Each office chair has two of these sleeves, 60,000 a year in all, which slide up to 70 mm on a fixed post and carry the arm pad. With the sleeve's foot on the post's axis as datum, the post is 28 mm wide and 37.8 mm over the ridges on its front and rear, and reaches z 190 when the sleeve is lowest; the pad rests at z 216 on an area within 82 x 208 mm and is held by 4.2 mm screws at y ±31. A latch hangs from a 4.4 mm cross pin, 50 mm long, at x 7.9, z 218.2, and its 8.4 x 16 mm button comes out through the +x side from z 97 to 113; a hand presses straight down with 750 N at about z 250, up to 75 mm ahead of the post's axis, which leans forward by 6 degrees.

The off-centre hand tilts the sleeve on its post, so the guides should lie far apart. Raised by 70 mm, the sleeve still has 120 mm of post inside it. It is therefore guided at its foot and by eight pads whose upper ends lie at z 114. With the post's lean, the hand lies 75 + 250 × sin 6°, or about 101 mm, ahead of the foot. The pads therefore take 750 N × 101 / 114, or about 0.66 kN, and the foot about 0.59 kN.

Glass-filled nylon, injection moulded, gives the stiffness. The 2.8 mm walls lean outward by 0.55 degrees toward the top, so that the long core can leave there. The play therefore grows from 0.2 mm at the foot, and the pads, cored from below, bring it back to 0.15 mm. Under the pads, these cores cut eight grooves into the wall, which leave it only 1.8 mm thick at the foot.

A 44 x 78 mm flange at the top carries the pad and its screws. Four small lugs on it cradle the latch's pin. A 9 x 17 mm window lets the button through, formed by a side core. The section is symmetrical, so one mould serves both arms.

The part in CadQuery (millimetres):

```python
"""Arm sleeve."""

import math
import cadquery as cq

SLEEVE, SLEEVE_CREST, SLEEVE_WALL, SLEEVE_DRAFT, SLEEVE_LENGTH, FLANGE, PAD_SCREW = (34, 36), 4, 2.8, 0.55, 216, (44, 78, 4.4), 31
POST_INSET = SLEEVE_WALL + 0.2
POST_LENGTH = 190
BUTTON = (8.4, 16)
BUTTON_Z = 97
NOTCHES = 8
NOTCH_PITCH = 10
LATCH_X = 7.9
LATCH_PIN = 4.4
LATCH_LUG = 22.5
ARM_TRAVEL = (NOTCHES - 1) * NOTCH_PITCH


def tan(degrees):
    return math.tan(math.radians(degrees))


def symmetric(half):
    """A whole outline from its corners on +x."""
    return [*half, *((-x, y, r) for x, y, r in half[::-1] if x)]


def oblong(width, length, radius=0, at=(0, 0)):
    return [(at[0] + i * width / 2, at[1] + j * length / 2, radius) for i, j in ((1, -1), (1, 1), (-1, 1), (-1, -1))]


def outline(corners, inset, plane, z):
    """Lines and arcs round anticlockwise convex corners (x, y, radius), set in by inset."""
    runs = []
    for before, (x, y, radius), after in zip([corners[-1], *corners], corners, [*corners[1:], corners[0]]):
        into = cq.Vector(x - before[0], y - before[1]).normalized()
        out = cq.Vector(after[0] - x, after[1] - y).normalized()
        corner = cq.Vector(x, y) + cq.Vector(0, 0, 1).cross(into + out) * (inset / (1 + into.dot(out)))
        reach = (radius - inset) * math.tan(into.getAngle(out) / 2) if radius else 0
        runs.append((corner - into * reach, corner + out * reach, radius))
    first = runs[-1][1]
    path = cq.Workplane(plane).workplane(offset=z).moveTo(first.x, first.y)
    for start, end, radius in runs:
        path = path.lineTo(start.x, start.y)
        if radius:
            path = path.tangentArcPoint((end.x, end.y), relative=False)
    return path.close().val()


def drafted(corners, start, end, draft=0, inset=0, plane="XY"):
    """An outline extruded from start to end along the plane's normal, narrowing by the draft."""
    wires = [outline(corners, inset + abs(z - start) * tan(draft), plane, z) for z in (start, end)]
    return cq.Workplane(obj=cq.Solid.makeLoft(wires, True))


def faceted(radius):
    """The sleeve's section, with a crest at the front and the rear. The post and the sleeve's bore are set in from it."""
    x, y = SLEEVE[0] / 2, SLEEVE[1] / 2
    return symmetric([(0, -y - SLEEVE_CREST, 0), (x, -y, radius), (x, y, radius), (0, y + SLEEVE_CREST, 0)])


def button_window():
    return drafted(oblong(BUTTON[0] + 0.6, BUTTON[1] + 1, 1, at=(0, BUTTON_Z + BUTTON[1] / 2 - 0.3)), 13, 25, -0.5, plane="YZ")


def guide_lanes(gap):
    """Bars across the sleeve's bore, whose upper ends stand so far off the post. They are cored from below."""
    height = POST_LENGTH - ARM_TRAVEL - 6
    lanes = cq.Workplane("XY")
    for k in (-1, 1):
        for lane in (oblong(60, 4.4, at=(0, 10 * k)), oblong(4.4, 60, at=(6.5 * k, 0))):
            lanes = lanes.union(drafted(lane, 0, height, SLEEVE_DRAFT))
    return lanes.intersect(drafted(faceted(4), height, 0, -SLEEVE_DRAFT, POST_INSET - gap))


top = SLEEVE_LENGTH
sleeve = (
    drafted(faceted(4), 0, top - FLANGE[2], -SLEEVE_DRAFT)
    .union(drafted(oblong(*FLANGE[:2], 8), top, top - FLANGE[2], 0.8))
    .cut(drafted(faceted(4), 0, top, -SLEEVE_DRAFT, SLEEVE_WALL))
    .union(guide_lanes(1.6))  # the post is guided by the sleeve's foot and by eight pads half way up
    .cut(guide_lanes(0.15))
)
lugs = [oblong(2.4, 4, at=(LATCH_X + i * (LATCH_PIN / 2 + 1.35), j * LATCH_LUG)) for i in (-1, 1) for j in (-1, 1)]
for lug in lugs:
    sleeve = sleeve.union(drafted(lug, top, top + LATCH_PIN, 1))  # cradle the latch
screws = cq.Workplane("XY", origin=(0, 0, top)).pushPoints([(0, -PAD_SCREW), (0, PAD_SCREW)]).circle(4.8 / 2).extrude(-10)
sleeve = sleeve.cut(button_window()).cut(screws)

result = sleeve
```
